- Outer cover of a robotic mower. It floats, to feel bumps. Datum: x aft from the rear axle, y from the centre, z from the lawn; mm.
- Hangs on four rubber sockets, each in a 13 hole through a 3 floor, its top at (−268, ±52, 199) and (−8, ±103, 229).
- Carries a hood on ten screws: (−365, ±75, 152), (−305, ±148, 151), (−200, ±128, 195), (−85, ±120, 214), (62, ±104, 222); two hood tongues, 16 × 2, at (−305, ±176); a rear panel on four: (117, ±34, 191), (100, ±108, 191); two 6 mm magnets, lower faces at (−282, 0, 151.6) and (38, 103, 181.6).
- Stops on console buffers, z 189 to 203, faces at x −217 and 73, y ±54.5, after 11 aft, 6 forward, 6.7 sideways.
- Clears casters sweeping 73 about (−310, ±110), and wheels of 104 radius out to y ±189.
- Admits a dock tongue, 70 × 30 with corners of 10 radius, centred at z 105.
- Sun, rain, knocks. At most 600 × 450. 20,000 a year.

The cover stands in the sun and takes knocks, so it is ASA, 3 mm thick. At 20,000 a year I mould it, drawn upward, so that skirt, wheel arches, deck and all screw wells come in one shot. Only the dock window faces sideways and needs a slide. It is about 76 × 36 mm at its narrowest, with a bevel that leads the tongue in.

Each socket sits at the bottom of a 20 mm well, which brings its floor down to the ball. Round the console the wall turns down into a collar that reaches z 194, so it meets the buffers before the cover can touch a wheel.

The skirt ends 44 mm above the lawn, and 52 at the nose. Gussets inside stiffen it, kept shallow at the foot where the casters swing past. A 12 mm hole drains the deck under the hood.

The model, in build123d:

```python
"""Shell."""

import math
from functools import cache
from build123d import *

WALL = 3
SIDES = (-1, 1)


def pairs(points):
    """Each point on the near and on the far side."""
    return [(p[0], side * p[1], *p[2:]) for p in points for side in SIDES]


def oblong(x0, x1, y0, y1, r=0):
    return [(x0, y0, r), (x1, y0, r), (x1, y1, r), (x0, y1, r)]


HOOD_GAP = 0.7
DOME_BASE = 60
DOME = [  # the hood's crown: x, half width, height, fullness
    (-420, 188, 147, 2.45), (-350, 194, 184, 2.5), (-280, 198, 211, 2.8), (-210, 202, 226, 3.2), (-140, 204, 235, 3.55),
    (-70, 204, 241, 3.85), (0, 203, 244, 4.1), (70, 202, 243, 4.4), (140, 201, 229, 4.7)]
SKIRT_Z, SKIRT_TOP, NOSE_NOTCH_Z = 44, 74, 52
WALLS = [  # x, y of the skirt's foot; then inset and height of the ledge, of the bumper's top edge and of the side wall's foot; inset at the top
    (-410, 0, 7, 79, 10, 131, 18, 144, 24), (-410, 45, 7, 79, 10, 131, 18, 144, 24), (-405, 100, 7, 79, 10, 130, 18, 142, 24),
    (-395, 146, 7, 79, 10, 126, 18, 136, 24), (-374, 180, 7, 79, 10, 116, 18, 124, 24), (-340, 199, 6, 79, 9, 106, 17, 113, 24),
    (-305, 203, 6, 80, 8, 102, 16, 107, 23), (-288, 203, 6, 80, 8, 101, 16, 106, 23), (-284, 203, 6, 80, 8, 101, 16, 106, 23),
    (-278, 203, 14, 93, 15, 98, 18, 102, 25), (-271, 203, 14, 93, 15, 98, 24, 101, 32), (-262, 203, 14, 93, 15, 98, 24, 101, 34),
    (-225, 202, 14, 93, 15, 98, 24, 101, 39), (-170, 197, 14, 93, 15, 98, 23, 101, 38), (-125, 192, 14, 92, 15, 97, 22, 100, 37),
    (-70, 179, 9, 92, 10, 97, 15, 100, 29), (-5, 166, 6, 92, 7, 97, 10, 100, 21), (55, 155, 6, 92, 7, 97, 10, 100, 21),
    (103, 125, 6, 92, 7, 97, 10, 100, 19), (123, 65, 6, 92, 7, 97, 10, 100, 19), (124, 0, 6, 92, 7, 97, 10, 100, 19)]
FENDER = [  # up the wheel arch and round the tail: x, y of the foot; the outer corner; the crease at the side wall; a point behind that wall
    ((-95, 203), (-123, 203, 20), (-141, 174, 20), (-153, 169, 20)), ((-88, 203), (-120, 202, 70), (-136, 171, 70), (-148, 166, 70)),
    ((-80, 203), (-115, 201, 125), (-129, 168, 126), (-141, 163, 128)), ((-70, 203), (-99, 200, 172), (-110, 163, 176), (-120, 157, 182)),
    ((-50, 203), (-64, 199, 208), (-70, 157, 212), (-74, 147, 215)), ((-15, 203), (-15, 199, 225), (-17, 149, 223), (-18, 135, 222)),
    ((25, 203), (25, 198, 224), (22, 142, 224), (21, 126, 224)), ((72, 199), (66, 192, 223), (52, 135, 226), (48, 118, 226)),
    ((107, 174), (98, 168, 223), (80, 120, 227), (70, 104, 227)), ((125, 132), (115, 129, 223), (96, 95, 227), (82, 82, 227)),
    ((135, 85), (124, 84, 224), (102, 62, 228), (86, 54, 228)), ((140, 35), (129, 35, 225), (105, 25, 229), (88, 22, 229)),
    ((140, 0), (129, 0, 225), (105, 0, 229), (88, 0, 229))]
ARCH_EDGE = [(-101, 58), (-98, 106), (-91, 141), (-69, 177), (-40, 198), (0, 207), (24, 204), (42, 198), (80, 195), (118, 194), (160, 196)]
SKIRT_RIBS = [(-409, 28, 8.5, 9.6), (-407, 66, 8.5, 9.6), (-403, 104, 5.7, 9.6), (-391, 147, 5.7, 9.6), (-372, 178, 5.7, 9.6), (-355, 191, 8, 9), (-335, 198, 7.5, 8.4),  # x, y, reach below and above
              (-315, 202, 7.5, 8.4), (-296, 203, 7.5, 8.4), (-265, 203, 6, 14), (-245, 202, 6, 24), (-225, 202, 6, 14), (-205, 200, 6, 14), (-185, 198, 6, 14), (-165, 196, 6, 23), (-148, 194, 6, 14)]
TROUGH, TROUGH_Z, COLLAR_Z = [(-229, 0), (-229, 62, 50), (80, 62, 26), (80, 0)], 208, 194  # round the console, with the collar that meets the buffers
DRAIN, DRAIN_D = (-262, 0), 12  # in the deck, where the sprue stood
DOCK_WINDOW = (76, 36, 105)  # width, height, z
HOOD_SCREWS = [(-365, 75, 152), (-305, 148, 151), (-200, 128, 195), (-85, 120, 214), (62, 104, 222)]  # x, y, floor of the well
HOOD_TONGUE, TONGUE_SIZE = (-305, 176, 118), (16, 2)  # holds the hood's wing in a slot of the shell
MOUNTS = [(-268, 52, 148), (-8, 103, 178)]  # x, y, deck that the mount stands on
BALL_HEIGHT = 51
BUMP_MAGNETS, BUMP_GAP = [(-282, 0, MOUNTS[0][2]), (38, 103, MOUNTS[1][2])], 3.6  # at the nose and at the tail, so that a blow from any side moves one; x, y, deck
PANEL_SCREWS, PANEL_TOP = [(117, 34), (100, 108)], 191


def tan(degrees):
    return math.tan(math.radians(degrees))


def closed(half):
    """An outline from its half, which starts and ends on the centre plane."""
    return [*half, *((p[0], -p[1], *p[2:]) for p in half[-2:0:-1])]


def both(half):
    """The corners of a symmetric outline; the half's first and last point lie in its straight ends."""
    return [*half[1:-1], *((p[0], -p[1], *p[2:]) for p in half[-2:0:-1])]


def corner_arcs(corners, z, inset):
    """Start, middle and end of each corner (x, y, radius) of an outline that is moved inward by inset."""
    spots = [Vector(c[0], c[1], z) for c in corners]
    way = math.copysign(1, sum(a.X * b.Y - b.X * a.Y for a, b in zip(spots, spots[1:] + spots[:1])))
    arcs = []
    for k, corner in enumerate(corners):
        a, b = (spots[k] - spots[k - 1]).normalized(), (spots[(k + 1) % len(spots)] - spots[k]).normalized()
        mitre = Vector(-a.Y - b.Y, a.X + b.X) * (way / (1 + a.dot(b)))
        convex, tip = math.copysign(1, a.cross(b).Z * way), spots[k] + mitre * inset
        r = max(corner[2] - convex * inset, 0.3) if len(corner) > 2 and corner[2] else 0
        run = r * math.sqrt(max(1 - a.dot(b), 0) / (1 + a.dot(b)))
        arcs.append((tip - a * run, tip + mitre * (convex * r * (1 - 1 / mitre.length)), tip + b * run))
    return arcs


def centred(size, r=0, at=(0, 0)):
    return oblong(at[0] - size[0] / 2, at[0] + size[0] / 2, at[1] - size[1] / 2, at[1] + size[1] / 2, r)


def outline(corners, z=0, inset=0):
    arcs, edges = corner_arcs(corners, z, inset), []
    for (start, middle, end), after in zip(arcs, arcs[1:] + arcs[:1]):
        edges += [Edge.make_three_point_arc(start, middle, end)] if (end - start).length > 1e-6 else []
        edges.append(Edge.make_line(end, after[0]))
    return Wire(edges)


def between(near, far):
    """A solid of planes and cones between two like outlines, each (corners, z, inset)."""
    first, last, faces = corner_arcs(*near), corner_arcs(*far), [Face(outline(*near)), Face(outline(*far))]
    for a, b, next_a, next_b in zip(first, last, first[1:] + first[:1], last[1:] + last[:1]):
        faces.append(Face(Wire.make_polygon([a[2], next_a[0], next_b[0], b[2]])))
        if (a[2] - a[0]).length > 1e-6:
            arcs = [Edge.make_three_point_arc(*arc) for arc in (a, b)]
            if (arcs[0].arc_center - arcs[1].arc_center).cross(Vector(0, 0, 1)).length < 1e-6:
                faces.append(Face.revolve(Edge.make_line(a[0], b[0]), math.degrees(arcs[0].length / arcs[0].radius), Axis(arcs[0].arc_center, (a[1] - a[0]).cross(a[2] - a[1]))))
            else:
                faces.append(Face.make_surface_from_curves(*arcs))
    return Solid(Shell(faces)).fix()


def block(corners, z0, z1, draft=1.0, inset=0, edge=0):
    """The outline at z0, drawn to z1 and narrowing by the draft (widening, if that is negative); edge rounds the far end."""
    solid = between((corners, z0, inset), (corners, z1, inset + abs(z1 - z0) * tan(draft)))
    return solid.fillet(edge, solid.edges().filter_by(lambda e: abs((e @ 0).Z - z1) + abs((e @ 1).Z - z1) < 1e-4)) if edge else solid


def peg(at, d, z0, z1, draft=1.0):
    """A round boss or core pin, d across at z0."""
    plane, far = Plane((at[0], at[1], z0), z_dir=(0, 0, z1 - z0)), d / 2 - abs(z1 - z0) * tan(draft)
    return Solid.make_cone(d / 2, far, abs(z1 - z0), plane) if draft else Solid.make_cylinder(d / 2, abs(z1 - z0), plane)


def box(x0, x1, y0, y1, z0, z1):
    return Solid.make_box(abs(x1 - x0), abs(y1 - y0), abs(z1 - z0), Plane((min(x0, x1), min(y0, y1), min(z0, z1))))


def across(corners, y0, y1, draft=0.0, inset=0):
    """An outline (x, z, radius) drawn from y0 to y1."""
    return Plane.XZ.location * block(corners, -y0, -y1, draft, inset)


def turned(profile, at=(0, 0)):
    """The profile (r, z, radius) revolved about an upright axis."""
    return Pos(at[0], at[1]) * Solid.revolve(Face(Plane.XZ.location * outline(profile)), 360, Axis.Z)


def spans(points, step=4):
    """The smooth curve inside these control points, in stretches of a few spans; the outermost two only steer it."""
    edges = []
    for k in range(0, len(points) - 3, step):
        p = points[k:k + step + 3]
        poles = [(p[0] + p[1] * 4 + p[2]) / 6, (p[1] * 2 + p[2]) / 3, *p[2:-2], (p[-2] * 2 + p[-3]) / 3, (p[-1] + p[-2] * 4 + p[-3]) / 6]
        edges.append(Edge.make_bspline(poles, [0, 0, 0, *range(len(p) - 2), *[len(p) - 3] * 3], 3))
    return edges


def ring(points):
    return spans([*points[-3:], *points])


def rail(points):
    return spans([points[0] * 2 - points[1], *points, points[-1] * 2 - points[-2]], 5)


def ruled(a, b, curve):
    return [Face.make_surface_from_curves(*pair) for pair in zip(curve(a), curve(b))]


def inward(points):
    """The level inward normals of a closed outline that runs clockwise."""
    runs = [(b - a).normalized() + (c - b).normalized() for a, b, c in zip(points[-1:] + points[:-1], points, points[1:] + points[:1])]
    return [Vector(r.Y, -r.X).normalized() for r in runs]


def bands(levels, blends, curve):
    """The faces between rails, with a blend of the given size along each inner one."""
    faces, last = [], levels[0]
    for below, level, above, size in zip(levels, levels[1:], levels[2:], blends):
        a, b = ([p + (q - p) * min(size / (q - p).length, 0.42) for p, q in zip(level, other)] for other in (below, above))
        arcs = [[u * (1 - t) ** 2 + p * (2 * t * (1 - t)) + v * t ** 2 for u, p, v in zip(a, level, b)] for t in (0, 1 / 3, 2 / 3, 1)]
        faces += [*ruled(last, a, curve), *Shell.make_loft([Wire(curve(arc)) for arc in arcs]).faces()]
        last = b
    return faces + ruled(last, levels[-1], curve)


def skin(stations, blends, wall=0.0):
    """A solid through closed rings. Each station is a profile from bottom to top; with wall, the room inside."""
    levels = [[Vector(p) for p in closed(level)] for level in zip(*stations)]
    normals, moved = [inward([Vector(p.X, p.Y) for p in level]) for level in levels], []
    for k, level in enumerate(levels):
        moved.append([])
        for i, (p, n) in enumerate(zip(level, normals[k])):
            legs = [Vector((b[i] - a[i]).dot(n), (b[i] - a[i]).Z).normalized() for a, b in zip(levels, levels[1:])][max(k - 1, 0):k + 1]
            mitre = (legs[0] + legs[1]) / (1 + legs[0].dot(legs[1])) if len(legs) == 2 else Vector(0, 1)
            moved[k].append(p + (n * mitre.Y - Vector(0, 0, mitre.X)) * wall)
    return Solid(Shell([*(Face(Wire(ring(moved[k]))) for k in (0, -1)), *bands(moved, blends, ring)])).fix()


def hollow(outside, room):
    """The wall between two bodies that stand on the same plane."""
    soles = [body.faces().filter_by(GeomType.PLANE).sort_by(Axis.Z)[0] for body in (outside, room)]
    faces = [f for body, sole in zip((outside, room), soles) for f in body.faces() if not f.is_same(sole)]
    return Solid(Shell([*faces, Face(soles[0].outer_wire(), [soles[1].outer_wire()])])).fix()


@cache
def dome(depth):
    """The body under the hood's crown, depth below its outside."""
    rows = []
    for x, half, top, n in DOME:
        fine = [Vector(x, half * math.cos(t) ** (2 / n), DOME_BASE + (top - DOME_BASE) * math.sin(t) ** (2 / n)) for t in (math.pi / 2 * (k / 400) ** 2 * (3 - k / 200) for k in range(400))]
        fine.append(Vector(x, 0, top))
        run = [sum((b - a).length for a, b in zip(fine[:k], fine[1:])) for k in range(0, 401, 4)]
        rows.append([])
        for s in (run[-1] * k / 10 for k in range(10)):
            i = max(j for j in range(100) if run[j] <= s)
            rows[-1].append(fine[4 * i] + (fine[4 * i + 4] - fine[4 * i]) * ((s - run[i]) / (run[i + 1] - run[i])))
        rows[-1].append(fine[-1])
    wires = []
    for k, row in enumerate(rows):
        before, after, points = rows[max(k - 1, 0)], rows[min(k + 1, len(rows) - 1)], []
        for i, p in enumerate(row):
            way = (row[i + 1] - row[i - 1]).normalized() if 0 < i < 10 else Vector(0, -bool(i), not i)
            out, along = Vector(0, way.Z, -way.Y), after[i] - before[i]
            points.append(p - out * (depth * math.hypot(1, along.dot(out) / along.X)))
        points += [Vector(p.X, -p.Y, p.Z) for p in points[-2::-1]]
        wires.append(Wire([Edge.make_spline(points, parameters=list(range(21))), Edge.make_line(points[-1], points[0])]))
    return Solid.make_loft(wires)


def wall_stations():
    normals = inward([Vector(p[0], p[1]) for p in closed(WALLS)])
    return [[tuple(Vector(x, y, z) + n * d) for d, z in ((-1.5, 20), (3, SKIRT_TOP), *zip(rest[0:6:2], rest[1:6:2]), (rest[6], 260))] for (x, y, *rest), n in zip(WALLS, normals)]


def fender(wall):
    """Both wheel arches and the tail, as one body that is buried in the side walls."""
    floor = 23
    half = [[Vector(*foot, 20), *map(Vector, rest), Vector(foot[0] * 0.55, foot[1] * 0.55, 20)] for foot, *rest in FENDER]
    rows = half + [[Vector(p.X, -p.Y, p.Z) for p in row] for row in half[-2::-1]]
    moved = []
    for k, row in enumerate(rows):
        along = rows[min(k + 1, len(rows) - 1)][1] - rows[max(k - 1, 0)][1]
        n = [along.cross(b - a).normalized() for a, b in zip(row, row[1:4])]
        ways = [n[0], *((a + b) / (1 + a.dot(b)) for a, b in zip(n, n[1:])), n[2], Vector()]
        moved.append([Vector((q := p + way * wall).X, q.Y, floor if p.Z == 20 else q.Z) for p, way in zip(row, ways)])
    levels = list(zip(*moved))
    faces = bands(levels[:4], [7 - wall, 4 + wall / 2], rail) + ruled(levels[3], levels[4], rail)
    sole = [e for f in faces for e in f.edges() if all(abs((e @ t).Z - floor) < 1e-4 for t in (0, 0.5, 1))]
    return Solid(Shell([*faces, Face(Wire(sole))])).fix()


def cover_body(wall):
    """Skirt, bumper, side walls, deck and fenders; with wall, the room under them."""
    low = across([(-440, 0), (-440, 142), (-300, 109), (160, 109), (160, 0)], -220, 220)
    walls = skin(wall_stations(), [6 - wall, 2 + wall / 2, 5 - wall, 3 + wall / 2], wall)
    deck = box(-419, 139, -215, 215, 70, 270) - low - dome(WALL + HOOD_GAP + wall)
    return (walls - deck) + fender(wall) - box(-440, 160, -220, 220, 0, 30)


def skirt_ribs():
    """Gussets under the ledge, along the nose and both sides; shallower at the foot where a caster swings past."""
    foot, ribs = ring([Vector(p[0], p[1]) for p in closed(WALLS)]), []
    spots = [(edge @ (k / 50), edge % (k / 50)) for edge in foot for k in range(50)]
    for x, y, low, reach in pairs(SKIRT_RIBS):
        at, way = min(spots, key=lambda s: (s[0] - Vector(x, abs(y))).length)
        gusset = between((oblong(-3, low, -0.55, 0.55), 56, 0), (oblong(-3, reach, -1, 1), 104 if reach > 20 else 94, 0))
        side = math.copysign(1, y)
        ribs.append(Location((at.X, at.Y * side, 0), (0, 0, side * math.degrees(math.atan2(-way.X, way.Y)))) * gusset)
    return ribs


def bump_magnets():
    """Their lower faces; the gap lets the cover sink as its posts lean."""
    return [(x, y, z + BUMP_GAP) for x, y, z in BUMP_MAGNETS]


def shell_wells():
    """Place, floor, width and hole of the wells for the hood's bosses and the sockets, and of those that carry the bump magnets."""
    return [*((p, p[2], 12, 4.2) for p in pairs(HOOD_SCREWS)), *((p, p[2] + BALL_HEIGHT - WALL, 20, 13) for p in pairs(MOUNTS)), *((p, p[2] + 6, 10, 0) for p in bump_magnets())]


@cache
def shell_outside():
    wells = [peg(p, d, z + WALL, 260, -1.5) for p, z, d, _ in shell_wells()]
    return cover_body(0).cut(block(both(TROUGH), TROUGH_Z - 1, 260, -20, tan(20)), *wells).solid()


@cache
def shell_room():
    posts = [peg(p, d + 2 * WALL, z, 260, -1.5) for p, z, d, _ in shell_wells()] + [peg(p, 7.4, PANEL_TOP, 240, -0.7) for p in pairs(PANEL_SCREWS)]
    posts += [peg(p, 9.6, p[2], p[2] + 7, -1.5) for p in bump_magnets()]
    trough = [block(both(TROUGH), TROUGH_Z - 4, 260, -20, 4 * tan(20) - WALL), block(both(TROUGH), COLLAR_Z, TROUGH_Z + 1, -1, -1.8)]
    return cover_body(WALL).cut(*trough, *posts, *skirt_ribs()).solid()


def shell_cuts():
    """What the shell's core takes from the wall: all below the skirt's edge and the wheel arches, the console's opening and the holes."""
    front = [(-440, NOSE_NOTCH_Z), (-372, NOSE_NOTCH_Z), (-364, SKIRT_Z), (-107, SKIRT_Z)]
    edge = [*(Edge.make_line(a, b) for a, b in zip(front, front[1:])), Edge.make_three_point_arc(front[-1], (-103.5, SKIRT_Z + 1.4), (-102, SKIRT_Z + 5))]
    edge += [Edge.make_spline([(-102, SKIRT_Z + 5), *ARCH_EDGE]), *Wire.make_polygon([ARCH_EDGE[-1], (160, 5), (-440, 5), front[0]], close=False).edges()]
    below = Solid.extrude(Face(Plane.XZ.offset(-230).location * Wire(edge)), (0, -460, 0))
    below = below.cut(peg(BUMP_MAGNETS[1], 22, 176, 260, 0), block(both(TROUGH), COLLAR_Z - 2, 260, 0, -7), *(peg(p, 10, 180, 260, 0) for p in pairs(PANEL_SCREWS)))
    holes = [peg(p, hole, z + WALL + 0.5, z - 1, -1) for p, z, _, hole in shell_wells() if hole] + [peg(p, 3, PANEL_TOP - 1, 219, 0.5) for p in pairs(PANEL_SCREWS)]
    holes += [turned([(0, z - 1), (3.1, z - 1), (3.05, z + 4), (2.5, z + 4), (2.45, z + 6), (0, z + 6)], (x, y)) for x, y, z in bump_magnets()]
    holes += [block(centred(TONGUE_SIZE, at=p), 160, p[2], -1, -0.4) for p in pairs([HOOD_TONGUE])]
    return [below, block(both(TROUGH), TROUGH_Z, COLLAR_Z - 2, -1, 1), *holes]


def dock_window():
    """With a bevel that leads the dock's tongue in; it leans with the bumper."""
    w, h, z = DOCK_WINDOW
    window, lean = centred((w, h), 11), Location((-399.5, 0, z), (0, 3.3, 0)) * Plane.YZ.location
    return (Pos(0, 0, z) * Plane.YZ.location * block(window, -396, -470, -3)).fuse(lean * block(window, 0.5, -4, -50, 0.6), lean * block(window, -4, -70, -5, 0.6 - 4.5 * tan(50)))


with BuildPart() as shell:
    add(hollow(shell_outside(), shell_room()))
    add([*shell_cuts(), dock_window(), peg(DRAIN, DRAIN_D, 180, 230, 0)], mode=Mode.SUBTRACT)

result = shell.part
```
